The video transmitter on our racing quadcopter has its antenna jack standing on its board. Design the bracket that holds the jack, so that the antenna's load goes into the pod floor and not into the solder joints.

Datum: the jack's axis, at the floor's top, x to the rear. The jack has an 8 mm square shoulder at 5 mm height and a 6.35 mm thread above it. Its nut is 8 mm across flats and 2 mm high, and the antenna's plug comes down to 9.5 mm. Two spacers, 3.5 mm across and 5 mm high, with M2 screws, stand at x = 5, y = ±9.4. The transmitter, 15 mm square, lies between them. The pod's walls are at y = ±14.

In a 50 g shock the antenna puts up to 0.3 N m on the jack, in any direction. 2,000 a year.

Between shoulder and plug there is room for 2.5 mm of plate under the nut. I use 2 mm phenolic laminate, routed, which is light and needs no tooling.

A round nose of 5.2 mm radius surrounds the 6.5 mm jack hole and supports the nut right out to its corners. Two ears of 2.4 mm radius reach the spacers and end 2.2 mm short of the walls. Fillets of 4 mm blend them into the nose, where the load enters.

A sideways shock is shared by the two screws, 18.8 mm apart: 300 / 18.8 = 16 N each. A fore-and-aft shock is the worse case, since both screws stand on one line. It twists each ear with 150 N mm, about 30 MPa of shear in a section of 4.8 x 2 mm. That direction should be tested first.

CAD program (FreeCAD, mm):

```python
"""Antenna plate. The transmitter's jack is nutted in it, so that a knock on the antenna goes into the frame. z = 0 is the plate's underside, 5 mm above the floor's top."""

import math
import FreeCAD as App
import Part
from FreeCAD import Vector

PLATE_T = 2
M2_CLEAR = 2.2
SHELF_LEG = (5, 9.4)
SHELF_NOSE_R = 5.2
SHELF_EAR_R = 2.4
JACK_HOLE_D = 6.5
FILLET_R = 4


def flip(p):
    return Vector(p.x, -p.y, p.z)


x, y = SHELF_LEG
left = x - SHELF_EAR_R
right = x + SHELF_EAR_R

# Fillet between the nose and the ear's straight side
cx = left - FILLET_R
cy = math.sqrt((SHELF_NOSE_R + FILLET_R) ** 2 - cx ** 2)
center = Vector(cx, cy, 0)
on_nose = center * (SHELF_NOSE_R / (SHELF_NOSE_R + FILLET_R))
on_side = Vector(left, cy, 0)
toward_corner = (on_nose + on_side) * 0.5 - center
middle = center + toward_corner * (FILLET_R / toward_corner.Length)

ear_left = Vector(left, y, 0)
ear_tip = Vector(x, y + SHELF_EAR_R, 0)
ear_right = Vector(right, y, 0)

outline = Part.Wire([
    Part.Arc(flip(on_nose), Vector(-SHELF_NOSE_R, 0, 0), on_nose).toShape(),
    Part.Arc(on_nose, middle, on_side).toShape(),
    Part.LineSegment(on_side, ear_left).toShape(),
    Part.Arc(ear_left, ear_tip, ear_right).toShape(),
    Part.LineSegment(ear_right, flip(ear_right)).toShape(),
    Part.Arc(flip(ear_right), flip(ear_tip), flip(ear_left)).toShape(),
    Part.LineSegment(flip(ear_left), flip(on_side)).toShape(),
    Part.Arc(flip(on_side), flip(middle), flip(on_nose)).toShape(),
])
plate = Part.Face(outline).extrude(Vector(0, 0, PLATE_T))

plate = plate.cut(Part.makeCylinder(JACK_HOLE_D / 2, PLATE_T + 2, Vector(0, 0, -1)))
for hole_y in (y, -y):
    plate = plate.cut(Part.makeCylinder(M2_CLEAR / 2, PLATE_T + 2, Vector(x, hole_y, -1)))

result = plate
Part.show(result)
```
